- Carrier behind the cover glass of a robot's face: it holds the screen and camera and closes the head.
- Datum: middle of the face, z = 0 at the head's rim plane, z outward, y up.
- Head opening: a rounded oblong, 236.7 x 191.8 mm inside at z = -2. The rim is cut back to z = -10 at the cheeks.
- Head bosses for 2.9 mm screws: (±84, 74) and (±76, -74), tips at z = -26. The glass has 8 mm holes over them. Silicone plugs, with shanks 7.1 mm across and 5 mm long, press into the screw wells behind these holes.
- Glass and its tape lie on z = -2.
- Display 184 x 114 x 4 on 0.5 mm foam tape, centred at y = -4, picture 173 x 108; a plate at z = -10.7 clamps it through a foam pad pressed to 2 mm, by 2.2 mm screws on a 128 x 121 pattern about the same centre.
- Camera screws, 2.2 mm: (±11, 72), z = -11. The lens, midway between them, is 7.6 mm across and reaches z = -2.5.
- The touch sensor's flat cable passes at (-97, 20).
- A 10 N press on the glass.
- Needed: 3,000 a year.

Everything in the face hangs on this part, so I mould it in black ABS, with all pockets and bosses on the rear and a plain front for the glass to stick to. The front plate is 2.2 mm thick and clears the head's opening by 0.3 mm all round.

At the cheeks the rim is cut back 10 mm and would show the inside of the head. A skirt there runs back to z = -13. Elsewhere it is left out.

The display lies in a pocket of 186 x 116 mm, 1 mm clear on each side, behind a 175 x 110 mm window that shows the whole picture. Four bosses 6.5 mm high take the clamping plate's screws, and two more hold the camera.

The head's bosses end 26 mm behind the rim, so each fixing screw sits in a deep well with a 2 mm floor. The screws go in from the front, through the holes in the glass, so the face comes off without opening anything else.

The model, in build123d:

```python
"""Face frame."""

import math
from build123d import *

WALL, RIB, DRAFT = 2.5, 1.4, 0.6
CLEAR = 3.3
SMALL_PILOT = 1.7
SMALL_BOSS = 4.6
PAD_PRESSED = 2
HEAD_WIDE, HEAD_HIGH, HEAD_DEEP, HOOD, HEAD_RISE = 121, 98.5, 111.5, 6, 8
HEAD_FULL = (3.6, 2.8)
HEAD_BULGE = (2.2, 2.3)
COVER, FRAME_THICK, CHEEK_DEEP = 2, 2.2, 13
TAPE = 0.5
TOUCH_SLOT = (-97, 20)
FACE_SCREWS = [(84, 74), (76, -74)]
FACE_WELL = 26
DISPLAY, DISPLAY_VIEW, DISPLAY_Y = (184, 114, 4), (173, 108), -4  # 8 inches
DISPLAY_ROOM = 2
CAMERA_Y, CAMERA_SCREWS, CAMERA_Z = 72, 11, -11
SPREADER_SCREWS = (128, 121)
SPREADER_Z = -COVER - FRAME_THICK - TAPE - DISPLAY[2] - PAD_PRESSED
UP, DOWN = (Align.CENTER, Align.CENTER, Align.MIN), (Align.CENTER, Align.CENTER, Align.MAX)
CUT = Mode.SUBTRACT


def sin(angle):
    return math.sin(math.radians(angle))


def cos(angle):
    return math.cos(math.radians(angle))


def tan(angle):
    return math.tan(math.radians(angle))


def polar(r, angle):
    return r * cos(angle), r * sin(angle)


def both(spots):
    """Each (a, b, ...) with its mirror image (-a, b, ...)."""
    return [(side * a, *rest) for a, *rest in spots for side in (-1, 1)]


def post(d, length, mode=Mode.ADD, draft=DRAFT):
    """A drafted round feature: d across where it starts, wider by its draft after length (up or down)."""
    far = d / 2 + abs(length) * tan(draft)
    Cone(*((d / 2, far) if length > 0 else (far, d / 2)), abs(length), align=UP if length > 0 else DOWN, mode=mode)


def rib(wide, high, length, mode=Mode.ADD, draft=DRAFT):
    """The same, with a rectangle as its section."""
    more = abs(length) * tan(draft)
    wedge = Solid.make_wedge(wide, abs(length), high, -more, -more, wide + more, high + more)
    add(Rot(math.copysign(90, length), 0, 0) * Pos(-wide / 2, 0, -high / 2) * wedge, mode=mode)


def bore(d, length, mode=CUT):
    Cylinder(d / 2, abs(length), align=UP if length > 0 else DOWN, mode=mode)


def revolved(*points):
    return Solid.revolve(Face(Wire.make_polygon([(r, 0, z) for r, z in points])), 360, Axis.Z)


def pilot_pin(d, length):
    return revolved((0, 0), (d / 2 + 0.4, 0), (d / 2, math.copysign(0.5, length)), (d / 2 - abs(length) * tan(DRAFT), length), (0, length))


def pilot(d, length):
    """A cored hole for a screw that cuts its own thread, with its lead-in."""
    add(pilot_pin(d, length), mode=CUT)


def bulge(angle, full):
    """A point of a rounded square of half size 1; full = 2 is a circle."""
    return polar((abs(cos(angle)) ** full + abs(sin(angle)) ** full) ** (-1 / full), angle)


def loop(points):
    return Edge.make_spline(points, periodic=True, parameters=list(range(len(points) + 1)))


def head_ring(turn, inset):
    """A section of the head's shell, a bowl, inset under its skin; turn runs from 0 at its front, z = HOOD, to 90 at its back."""
    size = cos(turn) ** (2 / HEAD_BULGE[1])
    z = HOOD - (HEAD_DEEP + HOOD - inset) * sin(turn) ** (2 / HEAD_BULGE[0])
    spots = [bulge(a, 2 + (HEAD_FULL[sin(a) < 0] - 2) * size) for a in range(-90, 270, 10)]
    return [((HEAD_WIDE - inset) * size * x, HEAD_RISE * (1 - size) + (HEAD_HIGH - inset) * size * y, z) for x, y in spots]


def face_outline(z, inset):
    """The bowl's outline at depth z."""
    turn = math.degrees(math.asin(((HOOD - z) / (HEAD_DEEP + HOOD - inset)) ** (HEAD_BULGE[0] / 2)))
    return Face(Wire([loop(head_ring(turn, inset))]))


def display_window():
    return [size + DISPLAY_ROOM for size in DISPLAY_VIEW]


back = -COVER - FRAME_THICK
with BuildPart() as frame:
    loft([face_outline(-COVER, WALL + 0.3), face_outline(-CHEEK_DEEP, WALL + 0.35)])
    with BuildPart(mode=CUT):  # hollow behind; the skirt stays only at the cheeks
        loft([face_outline(back, WALL + 2.6), face_outline(-CHEEK_DEEP - 1, WALL + 1.45)])
        with Locations((0, 0, back)):
            rib(DISPLAY[0] + 14, 3 * HEAD_HIGH, -CHEEK_DEEP, draft=3)
    wide, high, deep = DISPLAY[0] + DISPLAY_ROOM, DISPLAY[1] + DISPLAY_ROOM, DISPLAY[2] + TAPE
    with Locations((0, DISPLAY_Y, back - deep)):  # the display's pocket
        rib(wide + 2 * RIB, high + 2 * RIB, deep)
        rib(wide, high, deep, CUT, -DRAFT)
        Box(*display_window(), 20, align=UP, mode=CUT)
    with Locations((0, DISPLAY_Y, SPREADER_Z)):
        with GridLocations(*SPREADER_SCREWS, 2, 2):
            post(SMALL_BOSS, back - SPREADER_Z)
            pilot(SMALL_PILOT, back - SPREADER_Z)
    with Locations([(x, CAMERA_Y, CAMERA_Z) for x in (-CAMERA_SCREWS, CAMERA_SCREWS)]):
        post(SMALL_BOSS, back - CAMERA_Z)
        pilot(SMALL_PILOT, back - CAMERA_Z)
    with Locations((0, CAMERA_Y)):
        bore(8.4, back)
    with Locations(TOUCH_SLOT):  # the touch sensor's flat cable passes here
        Box(2, 14, -back, align=DOWN, mode=CUT)
    with Locations([(x, y, -FACE_WELL) for x, y in both(FACE_SCREWS)]):  # screw wells
        post(9.4, FACE_WELL + back)
        bore(CLEAR, 2)
        with Locations((0, 0, 2)):
            post(6.4, FACE_WELL, CUT)

result = frame.part
```
